Four dust hoses on a router head end in a box-shaped channel that juts forward from an upright sheet. This part closes one end of the channel, lets the air out to the extractor, and helps to hold the channel up.

Datum: the upright sheet's rear face at its lower edge. Positions are (forward, up) in mm.
- Upright sheet: 3 mm thick, 362 high, bolted to the head along its lower edge. Two 10 mm gussets welded to its rear face, 238 mm to either side of its middle, reach up to 220 and are screwed to the head.
- Channel: floor at 260, open top at 362 closed by a screwed lid, front wall at 185. All of it is 3 mm sheet.
- Outlet: a pipe stub of 100 mm outside and 96 mm inside diameter, square to this part, centred at 62, 311.
- Load: channel, gates and hoses, about 200 N at 110 forward, shared with the other end.
- Joints must be dust-tight.
- 120 a year.

Closing the channel would take only a rectangle 185 x 102 mm. The load asks for more, because the upright sheet alone, 3 mm thick, would nod under the overhanging channel. Its gussets end 40 mm below the channel and stand well in from the channel's ends. So the cheek also has a leg, 88 mm wide, that runs down the upright sheet to its lower edge and stiffens it like a gusset. It carries half of 200 N x 110 mm = 11 N m. Its section modulus is 3 x 88² / 6 = 3,872 mm³, so the stress is about 3 MPa.

It is one flat piece of 3 mm DC01, laser-cut. That matches the sheets that it is welded to, and the seams also keep the dust in. All corners are rounded to 3 mm.

The outlet hole is 92 mm, smaller than the stub's 96 mm bore, so the stub stands on a full ring of metal for its weld. It leaves 5 mm of sheet above and below within the channel's height.

CAD program (CadQuery, mm):

```python
"""Far cheek, drawn lying flat from the brief's datum: y is up, and forward is minus x. The pipe stub goes on the face at z = 0."""

import cadquery as cq

HEAVY_SHEET = 3
CARRIAGE = (500, 625, 30)
CARRIAGE_Z = 1045
SHELF_X = 1760
SHELF_Z = CARRIAGE_Z + CARRIAGE[1]
HOSE = 100
SPIGOT_WALL = 2
HOLDER_X = 1575
HOLDER_Z = 1930
HOLDER_TOP = 2032
HOLDER_LEG_X = 1672
OUTLET_X, OUTLET_Z, HOSE_PORT = 1698, (HOLDER_Z + HOLDER_TOP) / 2, HOSE - 4 * SPIGOT_WALL


def make_near_cheek():
    nose, leg, floor, high = HOLDER_X - SHELF_X, HOLDER_LEG_X - SHELF_X, HOLDER_Z - SHELF_Z, HOLDER_TOP - SHELF_Z
    return (
        cq.Workplane("XY")
        .polyline([(0, 0), (0, high), (nose, high), (nose, floor), (leg, floor), (leg, 0)])
        .close()
        .extrude(HEAVY_SHEET)
        .edges("|Z")
        .fillet(HEAVY_SHEET)
    )


result = (
    make_near_cheek()
    .faces(">Z")
    .workplane(origin=(0, 0, 0))
    .pushPoints([(OUTLET_X - SHELF_X, OUTLET_Z - SHELF_Z)])
    .hole(HOSE_PORT)
)
```
